This part holds the floating brake caliper at a manipulator's elbow. It stands out level from the front of the elbow block.

Datum: the elbow's axis, with heights from the brake disc's mid-plane.
- The block's front face is at 55 mm.
- A cheek stands on each side of the block, the two 110 mm apart. They reach forward to 72 mm from the axis, and from 25 to 150 mm up.
- A heel plate, 100 wide and 10 thick, stands against that face. Its lower edge is 66 mm up and is to be welded to this part.
- Two guide pins stand below, on a face 56 mm up. They are 159 mm from the axis and 56 mm to each side, each drawn up by an M8 screw that reaches 8 mm past the face.
- The brake's round cylinder, 84 mm in diameter, passes upward at 125 mm from the axis. The caliper is brought in from the front with its cylinder fitted.
- Braking pulls each pin with 835 N sideways and 510 N toward or away from the axis, both at the disc.

Sixty a year.

The cylinder has to enter from the front, so the plate is a fork, open outward. Its gap is 87 wide, 1.5 mm clear of the cylinder on each side, and ends in large corner radii behind it.

The heights leave 10 mm between pins and heel, and that is the thickness. It also gives the M8 threads their full 8 mm of screw. At the block the plate is 100 wide like the heel, and so clears the cheeks by 5 mm on each side; from 5 mm past their ends it widens to 140, so that each prong is 26.5 wide with the pin's thread near its middle.

The pins hang below, so braking twists the prongs: 835 N × 61 mm = 51 N m, about 74 MPa of shear. Bending adds 835 N × 48.5 mm / 1.17 cm³ = 35 MPa sideways and 510 N × 61 mm / 0.44 cm³ = 70 MPa up and down. Together that is about 165 MPa, within S235.

The outline is laser-cut and the threads tapped in a jig. Zinc plating, done together with the heel, leaves the pins' seats flat.

CAD program (build123d, mm):

```python
"""Elbow carrier. A fork in front of the elbow block; the origin is on the elbow axis, at the fork's underside, 56 above the disc's mid-plane."""

from collections import namedtuple
from build123d import *

SIDES = (-1, 1)
BLOCK = 110
Compact = namedtuple("Compact", "bore stroke side length holes screw rod stand thread round", defaults=[False])  # rods, and the square bodies' holes, to ISO 21287
BRAKE_63 = Compact(63, 10, 84, 59, 52, 6, 16, 8, 10, True)
Caliper = namedtuple("Caliper", "cylinder radius width back throat guide_x guide_y")
ELBOW_CALIPER = Caliper(BRAKE_63, 125, 84, 48, 23, 34, 56)  # the brake holds 147 N m at 0.5 MPa of air; the pins' loads are those at 0.7 MPa
CARRIER_T = 10
HEEL_W = 100


def pierce(points, d):
    """Round holes in the open sketch."""
    with Locations(*points):
        Circle(d / 2, mode=Mode.SUBTRACT)


def guide_holes(caliper, way=1):
    return [(way * (caliper.radius + caliper.guide_x), s * caliper.guide_y) for s in SIDES]


def fork_slot(caliper, way=1):
    """In the open sketch: the gap in a caliper's carrier that clears the cylinder, and the threads of the guides."""
    gap = caliper.cylinder.side + 3
    with Locations((way * (caliper.radius + gap / 2), 0)):
        RectangleRounded(2 * gap, gap, gap / 3 if caliper.cylinder.round else 6, mode=Mode.SUBTRACT)
    pierce(guide_holes(caliper, way), 8)


def carrier_width(caliper):
    return 2 * (caliper.guide_y + caliper.back - caliper.guide_x)


c = ELBOW_CALIPER
half = [(BLOCK / 2, HEEL_W / 2), (BLOCK / 2 + 22, HEEL_W / 2), (BLOCK / 2 + 32, carrier_width(c) / 2), (c.radius + c.back, carrier_width(c) / 2)]
with BuildPart() as plate:
    with BuildSketch() as fork:
        Polygon(*[(x, -y) for x, y in half], *reversed(half), align=None)
        fillet(fork.vertices().group_by(Axis.X)[-1], 10)
        fork_slot(c)
    extrude(amount=CARRIER_T)

result = plate.part
```
